Design the plate that ties a tugger's bumper tube to its two return rods and covers the gap between tube and deck. Origin: deck top above the drive axle; x rearward; mm.

- Tube: front curve at x -518, outer radius about 412. Two M5 bosses at (-502, ±70), tops at z -8.
- Rods: front faces at x -422, y ±38, z -27, each tapped M5. Two switch plungers touch the same plane at y ±16.
- The plate slides 35 rearward between the deck's underside at z -4 and a fixed support disc at z -8.
- Deck's front edge: x -478 out to y ±40, then x -440 out to y ±160. Two 10 mm screw heads hang below it to z -10 at (-433, ±152).
- A fixed 14 mm roller at (-442, 0) must keep it straight.
- Springs push with up to 65 N; a corner hit brings 210 N.

Indoor use, 40 a year.

The 4 mm gap between deck and disc leads to 3 mm sheet with 1 mm of play. S235 with a single fold gives both faces that the job needs: a flat top screwed to the bosses, and a flange hanging to z -39 that takes the rods and presses both switches.

Out to y ±128 the front edge follows the tube 1.7 to 3.8 behind it, so a leg meets the round tube first. Set 4 further forward, it would stand 2.3 ahead of the tube near y ±116, and the sheet's edge would strike.

Behind its tips the plate runs back at y ±144 in two wings, to x -434, 6 under the deck. If it narrowed to 116 mm right behind the tips, it would end 32 to 38 ahead of the deck's edge from y 58 to 144 on each side, and a hit would close that opening like shears. The wings join the 116 mm neck of the flange in inner corners of radius 4. Pushed in, they end at x -399, in free space below the deck. Beyond y ±144 the screw heads are in the way, and the corners stay open.

A slot 14.5 wide leaves the roller 0.25 a side, which keeps the bumper square when a corner is hit. Its length is stroke plus roller plus 2, or 51 mm.

The springs act about 20 mm below the plate: 65 x 20 = 1.3 N m on a flange 116 x 3, or 7 MPa. A corner hit can put its 210 N on one rod: 210 x 20 = 4.2 N m on the 40 mm of flange around it, or 70 MPa, under a third of the 235 that S235 bears.

It is laser cut, folded and powder coated. A coat of about 0.08 a face leaves 0.17 a side at the roller and 0.84 of play under the deck, so the plate still runs free.

The part in build123d (millimetres):

```python
"""Front guard."""

import math
from build123d import *

SIDES = (-1, 1)  # left, right
CLEAR = {3: 3.4, 4: 4.5, 5: 5.5, 6: 6.6, 8: 9, 10: 10.5}  # clearance holes by thread
THIN_T = 3
HOOP_D = 20
HOOP_HALF = 194
HOOP_END_X, HOOP_LEG, HOOP_R, HOOP_TURN = -356, 47, 90, 78
HOOP_FLANK = 40  # a straight between the bends for the clamp
HOOP_SIN, HOOP_COS = math.sin(math.radians(HOOP_TURN)), math.cos(math.radians(HOOP_TURN))
HOOP_BOW_R = (HOOP_HALF - HOOP_R * (1 - HOOP_COS) - HOOP_FLANK * HOOP_SIN) / HOOP_COS
HOOP_BOW_X = HOOP_END_X - HOOP_LEG - HOOP_FLANK * HOOP_COS + (HOOP_BOW_R - HOOP_R) * HOOP_SIN  # centre of the bow
GUARD_SCREWS = [(HOOP_BOW_X - math.sqrt(HOOP_BOW_R**2 - 70**2), s * 70) for s in SIDES]
GUARD_TOP, GUARD_TIP, GUARD_STEM, GUARD_FLANGE_X = -5, 138, 58, -422
GUARD_WING_X = -434  # the wings end 6 under the deck, so that a hit closes no gap at its edge
HANGER_X = -442
HANGER_ROLLER_D = 14
BUMPER_STROKE = 35
BUMPER_Z = -27
BUMPER_ROD_Y = 38
HANGER_SLOT = (BUMPER_STROKE + HANGER_ROLLER_D + 2, HANGER_ROLLER_D + 0.5)
CUT = Mode.SUBTRACT
AXES = {"x": (1, 0, 0), "y": (0, 1, 0), "z": (0, 0, 1)}


def workplane(axis, at):
    return {"x": Plane.YZ.offset(at), "y": Plane.XZ.offset(-at), "z": Plane.XY.offset(at)}[axis]


def outline(points):
    """A sketch through the corners (u, v) or (u, v, radius)."""
    corners = [Vector(p[0], p[1]) for p in points]
    runs = []
    for k, (point, here) in enumerate(zip(points, corners)):
        radius = point[2] if len(point) > 2 else 0
        back, on = (corners[k - 1] - here).normalized(), (corners[(k + 1) % len(corners)] - here).normalized()
        half = math.radians(back.get_angle(on)) / 2
        if radius:
            reach = radius / math.tan(half)
            runs.append((here + back * reach, here + (back + on).normalized() * (radius / math.sin(half) - radius), here + on * reach))
        else:
            runs.append((here,))
    with BuildSketch() as sketch:
        with BuildLine():
            for run, following in zip(runs, runs[1:] + runs[:1]):
                if len(run) == 3:
                    ThreePointArc(*run)
                if (run[-1] - following[0]).length > 1e-6:
                    Line(run[-1], following[0])
        make_face()
    return sketch.sketch


def rect(u0, u1, v0, v1, r=0):
    return [(u0, v0, r), (u1, v0, r), (u1, v1, r), (u0, v1, r)]


def centred(size, r=0, at=(0, 0)):
    return rect(at[0] - size[0] / 2, at[0] + size[0] / 2, at[1] - size[1] / 2, at[1] + size[1] / 2, r)


def mirrored_v(half):
    """A whole outline from its half at positive v."""
    return half + [(p[0], -p[1], *p[2:]) for p in reversed(half) if p[1]]


def mirrored_u(half):
    return half + [(-p[0], *p[1:]) for p in reversed(half) if p[0]]


def pad(axis, start, end, points, mode=Mode.ADD):
    extrude(workplane(axis, min(start, end)) * outline(points), amount=abs(end - start), dir=AXES[axis], mode=mode)


def pocket(axis, start, end, points):
    pad(axis, start, end, points, CUT)


def bosses(axis, start, end, d, points=((0, 0),), mode=Mode.ADD):
    with BuildSketch() as sketch:
        with Locations(*[tuple(p) for p in points]):
            Circle(d / 2)
    extrude(workplane(axis, min(start, end)) * sketch.sketch, amount=abs(end - start), dir=AXES[axis], mode=mode)


def holes(axis, start, end, d, points=((0, 0),)):
    bosses(axis, start, end, d, points, CUT)


def fold(axis, start, end, corner, legs, t, r=None):
    """A square bend with an inner radius of r, or of one thickness. Its outer faces meet in corner, and its legs run toward the signs in legs."""
    b = (r or t) + t
    with BuildSketch() as sketch:
        with Locations((corner[0] + legs[0] * b, corner[1] + legs[1] * b)):
            Circle(b)
            Circle(b - t, mode=CUT)
        with Locations((corner[0] + legs[0] * b / 2, corner[1] + legs[1] * b / 2)):
            Rectangle(b, b, mode=Mode.INTERSECT)
    extrude(workplane(axis, min(start, end)) * sketch.sketch, amount=abs(end - start), dir=AXES[axis])


t, nose, low = THIN_T, round(HOOP_BOW_X - HOOP_BOW_R - HOOP_D / 2), BUMPER_Z - 12
with BuildPart() as guard:
    # The front edge stays behind the tube's, so that a leg meets the round tube first
    pad("z", GUARD_TOP - t, GUARD_TOP, mirrored_v([(nose - 2, 0, 420), (nose + 19, GUARD_TIP - 10, 30), (nose + 40, GUARD_TIP + 6, 5), (GUARD_WING_X, GUARD_TIP + 6, 4), (GUARD_WING_X, GUARD_STEM, 4), (GUARD_FLANGE_X - 2 * t, GUARD_STEM)]))
    fold("y", -GUARD_STEM, GUARD_STEM, (GUARD_FLANGE_X, GUARD_TOP), (-1, -1), t)
    pad("x", GUARD_FLANGE_X - t, GUARD_FLANGE_X, mirrored_u([(GUARD_STEM, GUARD_TOP - 2 * t), (GUARD_STEM, low, 4)]))
    holes("z", GUARD_TOP - t, GUARD_TOP, CLEAR[5], GUARD_SCREWS)
    pocket("z", GUARD_TOP - t, GUARD_TOP, centred(HANGER_SLOT, HANGER_SLOT[1] / 2, (HANGER_X - BUMPER_STROKE / 2, 0)))
    holes("x", GUARD_FLANGE_X - t, GUARD_FLANGE_X, CLEAR[5], [(s * BUMPER_ROD_Y, BUMPER_Z) for s in SIDES])

result = guard.part
```
